- The gripping face of a prosthetic middle finger, which holds pens, cups and coins.
- Datum: the fingertip's hinge axle. y runs toward the palm, z toward the tip, in mm.
- It covers the front of a nylon core. Seen from the side, the joint is a smooth curve through (5, 7.1), (0.2, 11.5), (-0.8, 18.2), (0.4, 25.9), (1.6, 33.7) and (1.4, 40.3), drawn on to (0, 44.8) beyond the finger's end. It is straight across the finger.
- At the joint the core is about 13 wide, and the two skins must run flush.
- The finished finger ends 42 from the axle.
- Press: 14 N, centred about 33 from the axle, often on a hard edge.
- Sweat, dust and splashes.
- One to a hand, 150 a year.

Small hard objects need a face that gives way and holds. The pad is chloroprene rubber, compression moulded in a cavity that parts along the pad's seam, so that the flash is trimmed at the joint and not on the grip.

The back follows the core's curve, and its straight lines across the finger make an even bond. The outside carries on the core's skin without a step and closes round the end at 42 mm, so the finger's very tip is rubber too.

The rubber is thickest where the press is centred, about 7 mm from joint to skin. An edge can sink in there before it feels the nylon. On this spot lies a raised oval, 12 mm wide and about 22 mm long, which stands 0.5 mm proud. It meets a flat object first and is the first part to wear. Toward the hinge the pad thins out to the joint.

The part in CadQuery (millimetres):

```python
"""Long fingertip pad."""

from math import copysign, cos, hypot, pi, sin

import cadquery as cq

TIP_LENGTHS = {"Short fingertip": 31, "Fingertip": 38, "Long fingertip": 42}
TIP_ROWS = [(-10, 7, -11.6, 4.4, 3), (-2, 7.1, -11.3, 4.4, 3), (6, 7, -10.4, 3.9, 2.6), (12, 6.5, -9.7, 2.8, 2.3), (17, 6.4, -8.7, 3.6, 2.2),
            (24, 6.7, -6.4, 7, 2.2), (30, 6.4, -3.6, 8.6, 2.2), (34.5, 5.3, -1, 8.6, 2.1), (37.3, 3.3, 1.5, 7.3, 2), (38.5, 0.8, 3.7, 5.1, 2)]
TIP_STRETCH_FROM = 6
TIP_SEAM = [(5, 7), (0.2, 11), (-0.8, 17), (0.4, 24), (1.6, 31), (1.4, 37), (0, 41)]
TIP_CUSHION, CUSHION_H = (24, 27, 6, 10), 0.5  # a y well in front of the raised grip, its z and its half axes
FAR = 150


def section(z, x0, x1, y0, y1, n, count=10):
    """A rounded outline across z; n is 2 for an ellipse and more for a fuller one."""
    edges = []
    for way in (1, -1):
        fine, power = [], 2 / n
        for k in range(201):
            u, v = copysign(abs(cos(k * pi / 200)) ** power, 100 - k), abs(round(sin(k * pi / 200), 12)) ** power
            x, y = (x0 + x1 + way * u * (x1 - x0)) / 2, (y0 + y1 + way * v * (y1 - y0)) / 2
            fine.append(cq.Vector(x, y, z))
        run = [0]
        for a, b in zip(fine, fine[1:]):
            run.append(run[-1] + (b - a).Length)
        points = [fine[0]]
        for k in range(1, count):
            s = run[-1] * k / count
            i = max(j for j, r in enumerate(run) if r <= s)
            points.append(fine[i] + (fine[i + 1] - fine[i]) * ((s - run[i]) / (run[i + 1] - run[i])))
        points.append(fine[-1])
        ends = [cq.Vector(0, sign * way * run[-1] / count, 0) for sign in (1, -1)]
        edges.append(cq.Edge.makeSpline(points, tangents=ends, parameters=list(range(count + 1)), scale=False))
    return cq.Wire.assembleEdges(edges)


def even(rows, count):
    """Rows at even steps, on curves that pass through the given ones and never overshoot them."""
    steps = [hypot(b[0] - a[0], max(abs(v - u) for u, v in zip(a[1:5], b[1:5]))) for a, b in zip(rows, rows[1:])]
    rates = [[(v - u) / h for u, v in zip(a, b)] for a, b, h in zip(rows, rows[1:], steps)]
    slopes = [rates[0], *([2 * p * q / (p + q) if p * q > 0 else 0 for p, q in zip(a, b)] for a, b in zip(rates, rates[1:])), rates[-1]]
    out = []
    for i in range(count):
        s, k = i * sum(steps) / (count - 1), 0
        while k < len(steps) - 1 and s > steps[k]:
            s, k = s - steps[k], k + 1
        t, h = s / steps[k], steps[k]
        out.append([(1 + 2 * t) * (1 - t) ** 2 * a + t * (1 - t) ** 2 * h * p + t * t * (3 - 2 * t) * b + t * t * (t - 1) * h * q
                    for a, b, p, q in zip(rows[k], rows[k + 1], slopes[k], slopes[k + 1])])
    return out


def digit(rows, inset=0):
    """The smooth body of a fingertip."""
    rows = [(z, inset - half, half - inset, y0 + inset, y1 - inset, n) for z, half, y0, y1, n in rows]
    return cq.Workplane(obj=cq.Solid.makeLoft([section(*row) for row in even(rows, 24)]))


def stretched(z, length):
    """Where a height in the tables above, which are for a fingertip 38.5 long, lies on one of another length."""
    return z + max(z - TIP_STRETCH_FROM, 0) * (length - TIP_ROWS[-1][0]) / (TIP_ROWS[-1][0] - TIP_STRETCH_FROM)


def tip_body(length, inset=0):
    return digit([(stretched(z, length), *rest) for z, *rest in TIP_ROWS], inset)


def tip_front(length):
    """The side of a fingertip's seam that is rubber."""
    seam = [(y, stretched(z, length)) for y, z in TIP_SEAM]
    return (
        cq.Workplane("YZ")
        .workplane(offset=-FAR / 2)
        .spline(seam)
        .lineTo(30, seam[-1][1])
        .lineTo(30, seam[0][1])
        .close()
        .extrude(FAR)
    )


def tip_skin(length):
    """A fingertip's outside, with its raised oval grip."""
    y, z, half_w, half_l = TIP_CUSHION
    return (
        cq.Workplane("XZ", origin=(0, y, stretched(z, length)))
        .ellipse(half_w, stretched(z + half_l, length) - stretched(z, length))
        .extrude(y)
        .intersect(tip_body(length, -CUSHION_H))
        .union(tip_body(length))
    )


length = TIP_LENGTHS["Long fingertip"]

result = tip_skin(length).intersect(tip_front(length))
```
